Three joint drives sit between the front and rear plates of a robot's chest. Each needs a holder that carries its torque, 107 N m at peak, into both plates.

Measure from the drive's axis and from the shoulder where its case meets the wider reducer ring. The case is 70 mm in diameter, less 0.12 mm. It has M4 threads every 45 degrees round its side, 11 mm behind the shoulder. No more than 30 mm of its length may be covered.

The plates' inner faces are 78 mm apart, centred on the axis. Each plate is 4 mm thick and brings two countersunk M4 × 10 screws, 16 mm to either side of the axis and also 11 mm behind the shoulder. The drive goes into its holder before the plates close over it. Yearly need: 150.

A square block with a round hole meets both neighbours directly: 78 mm across, so it touches both plates, and bored 70 mm for the case. I mill it from 6061 plate, and drill the holes in its edges in a jig.

It is 22 mm thick, which puts both rows of screws at mid-thickness. Four countersunk M4 screws pass through the 4 mm walls into the case. Two of them end up under the chest plates, so their heads must be flush. At peak torque each takes 107/(4 × 0.035) = 760 N.

The plates' screws can't enter where the wall is thinnest. At 16 mm off the axis there is 7.9 mm of metal, and a screw reaches 6 mm into it, so it stops short of the case. The outer corners are rounded to 18 mm, since the metal there carries little.

The part in build123d (millimetres):

```python
"""Chest collar. Holds a drive between the chest plates. z = 0 is the drive's output face; the shoulder behind its reducer ring is at z = -22."""

import math
from dataclasses import dataclass, replace
from build123d import *

X, Y, Z = Vector(1, 0, 0), Vector(0, 1, 0), Vector(0, 0, 1)
CHEST = Vector(0, 0, 1100)  # face of the waist's yaw drive
SHOULDER, SHOULDER_RISE, SHOULDER_REACH = Vector(221, 0, 1398), 20, 58
LEAD_IN = 0.5
BEARING_PRESS = 0.01  # the middle of seat M6 and of journal m5, for bearings with C3 play
FLAT = "ISO10642"
BEARINGS = {6800: (10, 19, 5), 6803: (17, 26, 5), 6805: (25, 37, 7)}  # ISO 15: bore, outside, width


@dataclass(eq=False)
class Module:
    """A hollow strain-wave joint. Its output face is z = 0, and the rest lies below."""
    name: str
    band: float  # the reducer's ring
    case: float
    length: float
    collar: float  # outside of a link's ring round the case
    flange: float
    flange_t: float
    pilot: float
    bolts: tuple  # output: circle, thread, count
    dowel: tuple
    ring_t: float
    ring_count: int  # screws into the case, whose friction carries the peak torque
    hub: float
    hub_t: float
    stator: float
    rotor: float
    stack: float
    brake_t: float
    bearing: int
    tube: tuple  # bore, outside
    case_screw: float
    side_screw: tuple  # thread, length, distance behind the ring
    cover_screw: tuple  # kind, thread, length, grip
    board: tuple  # diameter, screw circle, thread, thickness
    gear: tuple  # reducer size, ratio
    torque: tuple  # rated and peak, N m
    grams: tuple  # ring, flexspline, wave generator, stator, rotor

    def __post_init__(self):
        self.journal, self.seat, self.width = BEARINGS[self.bearing]
        self.tight, self.room = self.seat - BEARING_PRESS, self.stator + 1
        self.wall_circle = (self.case + self.room) / 2
        self.z_hub = -self.flange_t
        self.z_ring = self.z_hub - RUNNING_GAP
        self.z_case = self.z_ring - self.ring_t
        self.z_wave = self.z_hub - self.hub_t - 1
        self.z_side = self.z_case - self.side_screw[2]
        self.z_bearing = self.z_case - SEAL_ROOM
        self.z_motor = self.z_bearing - self.width
        self.z_stator = self.z_motor - 1
        self.z_brake = self.z_stator - self.stack - 1
        self.z_shield = self.z_brake - self.brake_t
        self.z_encoder = self.z_shield - self.width - 1
        self.z_tube = self.z_encoder - 3.2
        self.z_board = self.z_encoder - ENCODER_ROOM
        self.z_cover = COVER_T - self.length


RUNNING_GAP = 0.5
SEAL_ROOM = 2.5
ENCODER_ROOM = 4.5
COVER_T = 2.5
L = Module("L", band=76, case=70, length=66, collar=78, flange=74, flange_t=7.5, pilot=22, bolts=(44, 4, 6), dowel=(4, 14), ring_t=14, ring_count=8, hub=54, hub_t=6.5,
           stator=56, rotor=34, stack=15, brake_t=0, bearing=6803, tube=(10, 12), case_screw=3, side_screw=(4, 10, 11), cover_screw=(FLAT, 2, 6, COVER_T),
           board=(46, 40, 2, 1.6), gear=(20, 100), torque=(59, 107), grams=(170, 90, 50, 135, 42))
FRAME_HALF, FRAME_T, COLLAR_W = L.collar / 2, 4, 22
FRAME_OUT = FRAME_HALF + FRAME_T
ADD = Mode.ADD
CUT = Mode.SUBTRACT
HERE = Location()


def polar(radius, degrees):
    return radius * math.cos(math.radians(degrees)), radius * math.sin(math.radians(degrees))


def frame(origin, z, x=None):
    return Location(Plane(origin=origin, z_dir=z, x_dir=x))


def point(place, x=0, y=0, z=0):
    return (place * Pos(x, y, z)).position


def way(place, direction=Z):
    return point(place, *direction) - place.position


def joined(arcs):
    """A face inside arcs (start, middle, end) and the straight lines between them."""
    edges = []
    for (start, middle, end), following in zip(arcs, arcs[1:] + arcs[:1]):
        if (end - start).length > 1e-4:
            edges.append(Edge.make_three_point_arc(start, middle, end))
        if (following[0] - end).length > 1e-4:
            edges.append(Edge.make_line(end, following[0]))
    return Face(Wire(edges))


def outline(*corners, r=0):
    """A polygon of corners (u, v) or (u, v, radius); r rounds those that name no radius."""
    points, arcs = [Vector(c[0], c[1]) for c in corners], []
    for k, (p, corner) in enumerate(zip(points, corners)):
        radius = corner[2] if len(corner) > 2 else r
        a, b = (points[k - 1] - p).normalized(), (points[(k + 1) % len(points)] - p).normalized()
        half = math.radians(a.get_angle(b)) / 2
        leg = radius / math.tan(half)
        arcs.append((p + a * leg, p + (a + b).normalized() * (radius / math.sin(half) - radius), p + b * leg) if radius else (p, p, p))
    return joined(arcs)


def box(u0, u1, v0, v1, r=0):
    return outline((u0, v0), (u1, v0), (u1, v1), (u0, v1), r=r)


def along_z(sketch, z0, z1, mode=ADD, at=HERE):
    """Extrudes a sketch in (x, y)."""
    extrude(at * Pos(0, 0, z0) * sketch, z1 - z0, dir=way(at, Z), mode=mode)


def turned(*corners, mode=ADD, at=HERE):
    """Revolves a profile of corners (diameter, z) or (diameter, z, chamfer) about z."""
    points, profile = [Vector(c[0] / 2, 0, c[1]) for c in corners], []
    for k, (p, corner) in enumerate(zip(points, corners)):
        beside = points[k - 1], points[(k + 1) % len(points)]
        profile += [p + (q - p).normalized() * corner[2] for q in beside] if len(corner) > 2 else [p]
    revolve(at * Face(Wire.make_polygon(profile)), Axis(at.position, way(at)), mode=mode)


def bore(d, z0, z1, at=HERE, lead=(1, 1)):
    """Cuts a bore from z0 up to z1, with a lead-in at the ends named."""
    low = [(d + 2 * LEAD_IN, z0), (d, z0 + LEAD_IN)] if lead[0] else [(d, z0)]
    high = [(d, z1 - LEAD_IN), (d + 2 * LEAD_IN, z1)] if lead[1] else [(d, z1)]
    turned((0, z0), *low, *high, (0, z1), mode=CUT, at=at)


PITCH = {1.6: 0.35, 2: 0.4, 2.5: 0.45, 3: 0.5, 4: 0.7, 5: 0.8, 6: 1, 8: 1.25, 10: 1.5, 12: 1.75}  # ISO 261
CLEARANCE = {1.6: 1.8, 2: 2.4, 2.5: 2.9, 3: 3.4, 4: 4.5, 5: 5.5, 6: 6.6, 8: 9, 10: 11, 12: 13.5}  # ISO 273
COUNTERBORE = {1.6: 3.3, 2: 4.5, 2.5: 5, 3: 6, 4: 7.5, 5: 9, 6: 11}  # the head has at least the shank's room


@dataclass(frozen=True)
class Hole:
    at: Vector
    along: Vector
    d: float
    depth: float
    tap: float = 0
    tap_depth: float = 0
    countersink: float = 0
    flat: bool = False  # a counterbore
    reamed: bool = False
    through: bool = False


@dataclass(frozen=True)
class Screws:
    """A pattern of screws: the seats of their heads, and the grip from there to the thread."""
    kind: str
    d: float
    length: float
    grip: float
    seats: list

    def at(self, place):
        return replace(self, seats=[place * seat for seat in self.seats])

    def only(self, *which):
        return replace(self, seats=[self.seats[k] for k in which])

    def clear(self, sunk=0, skip=0, wide=0):
        """Clearance holes, with the heads sunk below the face; skip: what other pieces take of the grip."""
        cone = round(2.24 * self.d + 0.04, 1) if self.kind == FLAT and not skip else 0
        holes = [Hole(point(s, z=-skip), -way(s), CLEARANCE[self.d], self.grip - skip, countersink=cone, through=True) for s in self.seats]
        return [Hole(point(s, z=sunk), -way(s), wide or cone or COUNTERBORE[self.d], sunk, flat=True) for s in self.seats if sunk] + holes

    def tapped(self, through=0):
        """The threads; through: the wall that they pass."""
        pitch = PITCH[self.d]
        thread = through or math.ceil(2 * (self.length - self.grip + 1.5 * pitch)) / 2
        depth = through or math.ceil(2 * (thread + 1.6 * pitch)) / 2
        return [Hole(point(s, z=-self.grip), -way(s), round(self.d - pitch + 1e-3, 2 if self.d < 3 else 1), depth, self.d, thread, through=bool(through)) for s in self.seats]


def radial(d, z, angles):
    return [frame((*polar(d / 2, a), z), (*polar(1, a), 0)) for a in angles]


def seats(out, *points):
    return [frame(p, out) for p in points]


def drilled(part, *patterns, unmilled=None):
    """The finished piece; it keeps its list of holes, and its shape before them."""
    blank, holes, tools = part.part, [h for pattern in patterns for h in pattern], []
    for h in holes:
        depth = h.depth + 0.3 * h.through
        steps = [(h.d, -0.3), (h.d, depth)]
        if h.tap:
            steps = [(h.tap, -0.3), (h.tap, depth)] if h.through else [(h.tap, -0.3), (h.tap, h.tap_depth), (h.d, h.tap_depth), (h.d, depth)]
        elif h.countersink:
            steps = [(h.countersink, -0.3), (h.countersink, 0), (h.d, (h.countersink - h.d) / 2), (h.d, depth)]
        profile = Wire.make_polygon([(0, 0, -0.3), *[(d / 2, 0, z) for d, z in steps], (0, 0, depth)])
        tools.append(frame(h.at, h.along) * Rot(0, 0, 20) * Solid.revolve(Face(profile), 360, Axis.Z))
    piece = Part(blank.solids())
    for flat in (True, False):
        batch = [tool for tool, h in zip(tools, holes) if h.flat == flat]
        piece = Part(piece.cut(*batch).solids()) if batch else piece
    piece.blank, piece.holes, piece.unmilled = blank, holes, unmilled
    return piece


def side_screws(m, angles=(90, 180, 270)):
    """Through a link's collar into the case."""
    return Screws(FLAT, *m.side_screw[:2], (m.collar - m.case) / 2, radial(m.collar, m.z_side, angles))


SHOULDER_TILT = Rot(0, -SHOULDER_RISE, 0)
SHOULDER_IN_CHEST = Pos(SHOULDER - CHEST) * SHOULDER_TILT
HALF_TURN = Rot(0, 0, 180)


def both(*points):
    return [(sign * x, *rest) for x, *rest in points for sign in (1, -1)]


def on_shoulder_axis(behind_face, above):
    """(x, z) of a place beside the left shoulder's pitch drive."""
    p = point(SHOULDER_IN_CHEST, -SHOULDER_REACH - behind_face, 0, above)
    return p.X, p.Z


def through_front(kind, d, length, grip, y, *places):
    return Screws(kind, d, length, grip, seats(-Y, *both(*[(x, y, z) for x, z in places])))


COLLAR_BOLT = 16
COLLAR_SCREWS = through_front(FLAT, 4, 10, FRAME_T, -FRAME_OUT, (COLLAR_BOLT, -L.z_side), *[on_shoulder_axis(-L.z_side, v) for v in (-COLLAR_BOLT, COLLAR_BOLT)])


def thread(male, d, z0, z1, pitch=None):
    return {"male": male, "d": d, "pitch": pitch or PITCH[d], "from": [0, 0, z0], "to": [0, 0, z1]}


with BuildPart() as collar:
    along_z(box(-FRAME_HALF, FRAME_HALF, -FRAME_HALF, FRAME_HALF, r=18), L.z_case - COLLAR_W, L.z_case)
    bore(L.case, L.z_case - COLLAR_W, L.z_case)
plates = replace(COLLAR_SCREWS, seats=seats(X, *[(FRAME_OUT, y, L.z_side) for y in (-COLLAR_BOLT, COLLAR_BOLT)]))

result = drilled(collar, side_screws(L, (0, 90, 180, 270)).clear(), plates.tapped(through=10), plates.at(HALF_TURN).tapped(through=10))
```
